Upper half of the housing at a drone's arm end; it carries the motor and grips the arm. 12,000 a year, six per machine.

Origin: rotor axis at the arm axis's height, x outward.
- The 40 mm arm tube enters from inboard and ends at x = -25. It has a 5 mm hole on top at x = -39.
- The motor's 88 mm foot sits at z = 24, held from below by four M4 screws on a 40 mm circle, at 45° to x. Its 24 mm bearing bore is open below. The bearing starts 1.5 mm up and must be retained and centred; its turning parts need 19 mm clear.
- Three leads rise through a 6 x 14 mm slot at x = 33, long side across.
- A lamp with a 14 mm neck looks out along x.
- The lower half follows your outline 2 mm below, with a gasket. It holds a controller 36 x 66 mm, centred at x = 4.

Loads: 140 N lift, 5.5 N m torque. IP65, hosed down.

Ribs, bosses and a pilot in one thin box, 12,000 times a year, call for die casting: A380 with 3 mm walls and 2° draft, painted.

The body is 92 mm wide at the motor. After draft and a 1 mm edge radius, its flat roof still covers the 88 mm foot. It narrows towards the lamp.

Three ribs at x = -48, -39 and -30 are bored to 40 mm and spread the clamp's grip along the thin tube. A peg at x = -39 enters the tube's hole and fixes its roll and reach. Lift acts 39 mm from there and bends the clamp upward with 140 N x 0.039 m = 5.5 N m. The motor's torque bends it sideways with another 5.5 N m, so it resists 7.8 N m in all. Between the outer ribs, 18 mm apart, that is 430 N; each of the four screws beside them pulls about 1.9 kN at 1.5 N m.

On the roof a pilot, 23.9 mm across and 1.5 mm high, centres the motor and holds its lower bearing in. A hole through it, 21 mm at the top and 20.5 mm at the bottom, clears the turning parts. The roof's holes open into the box, and a bare joint under the motor's foot would let the hose's water in to them and miss IP65. So a bead of neutral-cure silicone goes round the roof on an 80 mm circle before the motor is screwed down, midway between the slot's far corners, 36 mm out, and the foot's edge at 44 mm. Water that enters the motor itself is stopped by the leads' grommet in the slot, the bearings' seals and the sealing patch on the four screws.

Six bosses take M4 screws from the lower half: four beside the tube, where the clamping is needed, and two at the nose. They are drilled and tapped 10 mm deep.

CAD program (CadQuery, mm):

```python
"""Pod top."""

import math
import cadquery as cq

CAST_DRAFT, CORE_DRAFT = 2, 3  # die castings
CAST_BLEND = 1
CLEAR = {3: 3.4, 4: 4.5, 5: 5.5, 8: 8.4}  # clearance holes, by thread
PITCH = {3: 0.5, 4: 0.7, 5: 0.8, 8: 1.25}
POD_SLIT = 2
PEG_D = 4.8
PEG_HIGH = 1.5
TUBE_D = 40  # the arm's tube; anodised aluminium
POD_PLAN = [(-58, 35), (-20, 46), (20, 46), (60, 19)]
POD_TOP = 24
POD_CORNER = 14
POD_WALL = 3
POD_RIBS, POD_PEG_X, POD_TUBE_END = (-48, -30), -39, -25
POD_SADDLE_WIDE = 36  # a third rib, at the peg: the screws' pull (1.5 N m each) spreads over 28 mm of tube
POD_SCREW_Y, POD_NOSE_SCREW = 26.5, (42, 17)
POD_SCREWS = [(x, s * y) for x, y in [*((x, POD_SCREW_Y) for x in POD_RIBS), POD_NOSE_SCREW] for s in (1, -1)]
POD_BOSS_WAYS = [s * angle for angle in (150, 0, 56) for s in (1, -1)]  # towards the wall that a boss is tied to
POD_BOSS_D, POD_TAP_DEEP = 8, 10
LAMP_NECK_D = 14
PHASE_R, PHASE_SLOT = 33, (6, 14)
MOTOR_BOLT_CIRCLE, PILOT_HIGH = 40, 1.5
BEARING_D = 24
BEARING_LIP_D = 21


def tan(angle):
    return math.tan(math.radians(angle))


def polar(radius, angle):
    return radius * math.cos(math.radians(angle)), radius * math.sin(math.radians(angle))


def level(z):
    return cq.Workplane("XY", origin=(0, 0, z))


def mirrored(half):
    """A polygon's points from those of its half at +y."""
    return [*((x, -y) for x, y in half), *reversed(half)]


MOTOR_SCREWS = [polar(MOTOR_BOLT_CIRCLE / 2, 45 + 90 * k) for k in range(4)]


def pod_plan(z, inset=0):
    plan = cq.Wire.makePolygon([cq.Vector(x, y, z) for x, y in mirrored(POD_PLAN)], close=True)
    plan = plan.fillet2D(POD_CORNER, plan.Vertices())
    return plan.offset2D(-inset)[0] if inset else plan


def pod_form(end, wall=0):
    """One half of the pod from the split to the height end, or the room in it."""
    return (
        level(POD_SLIT / 2)
        .newObject([pod_plan(POD_SLIT / 2, wall)])
        .toPending()
        .extrude(end - POD_SLIT / 2 - wall, taper=CAST_DRAFT)
        .faces(">Z")
        .edges()
        .fillet(CAST_BLEND)
    )


def pod_ports():
    """What both halves leave open: the tube's clamp, which is bedded in sealant, and the lamp's seat."""
    tube = (
        cq.Workplane("YZ", origin=(POD_TUBE_END, 0, 0))
        .circle(TUBE_D / 2)
        .extrude(POD_PLAN[0][0] - POD_TUBE_END - 5)
    )
    lamp = cq.Workplane("YZ", origin=(POD_PLAN[-1][0] - 8, 0, 0)).circle(LAMP_NECK_D / 2).extrude(13)
    return tube.add(lamp)


def pod_room(end, boss_d):
    """The room in a half, less its saddle ribs and screw bosses."""
    deep = end - POD_SLIT / 2
    root = boss_d + 2 * deep * tan(CAST_DRAFT)
    rib = POD_WALL + 2 * deep * tan(CAST_DRAFT)
    room = pod_form(end, POD_WALL)
    for x, wide in (*((x, 2 * POD_SCREW_Y) for x in POD_RIBS), (POD_PEG_X, POD_SADDLE_WIDE)):
        room = room.cut(level(end).center(x, 0).rect(rib, wide).extrude(-deep, taper=CAST_DRAFT))
    for (x, y), lean in zip(POD_SCREWS, POD_BOSS_WAYS):  # those near a wall run into it
        boss = cq.Workplane("XY", origin=(x, y, end)).transformed(rotate=(0, 0, lean))
        if lean:
            boss = (
                boss.moveTo(0, -root / 2)
                .lineTo(POD_CORNER, -root / 2)
                .lineTo(POD_CORNER, root / 2)
                .lineTo(0, root / 2)
                .threePointArc((-root / 2, 0), (0, -root / 2))
                .close()
            )
        else:
            boss = boss.circle(root / 2)
        room = room.cut(boss.extrude(-deep, taper=CAST_DRAFT))
    return room


def pod_top_casting():
    peg = (
        level(POD_TOP - POD_WALL)
        .center(POD_PEG_X, 0)
        .circle(PEG_D / 2)
        .extrude(TUBE_D / 2 - PEG_HIGH - POD_TOP + POD_WALL, taper=CORE_DRAFT)
    )
    # a pilot centres the motor and retains its lower bearing
    pilot = level(POD_TOP).circle((BEARING_D - 0.1) / 2).extrude(PILOT_HIGH, taper=CORE_DRAFT)
    bore = (
        level(POD_TOP + PILOT_HIGH)
        .circle(BEARING_LIP_D / 2)
        .extrude(-POD_WALL - PILOT_HIGH, taper=CORE_DRAFT)
    )
    # a bead of silicone on an 80 mm circle, outside all these holes, seals the roof to the motor's foot
    phase_slot = (
        level(POD_TOP)
        .center(PHASE_R, 0)
        .slot2D(PHASE_SLOT[1], PHASE_SLOT[0], 90)
        .extrude(-POD_WALL, taper=5)
    )
    screws = (
        level(POD_TOP)
        .pushPoints(MOTOR_SCREWS)
        .circle((CLEAR[4] + 0.3) / 2)
        .extrude(-POD_WALL, taper=CORE_DRAFT)
    )
    return (
        pod_form(POD_TOP)
        .cut(pod_room(POD_TOP, POD_BOSS_D))
        .cut(pod_ports())
        .union(peg)
        .union(pilot)
        .cut(bore)
        .cut(phase_slot)
        .cut(screws)
    )


def tap_drill_depth(d, deep):
    """To the drill's point, under a blind thread."""
    return deep + 3 * PITCH[d] + (d - PITCH[d]) / 2 * tan(31)


def tapped(d, deep, plane, places):
    """Blind holes that go down from a plane: the thread, and the tap drill beyond it."""
    core = (d - PITCH[d]) / 2
    hole = (
        cq.Workplane("XZ")
        .polyline([
            (0, 0), (d / 2, 0), (d / 2, -deep), (core, -deep), (core, -deep - 3 * PITCH[d]), (0, -tap_drill_depth(d, deep))
        ])
        .close()
        .revolve(360, (0, 0, 0), (0, 1, 0))
        .val()
    )
    return cq.Workplane(plane).pushPoints(places).eachpoint(lambda place: hole.moved(place), True)


split = cq.Plane((0, 0, POD_SLIT / 2), (1, 0, 0), (0, 0, -1))
result = pod_top_casting().cut(tapped(4, POD_TAP_DEEP, split, POD_SCREWS))
```
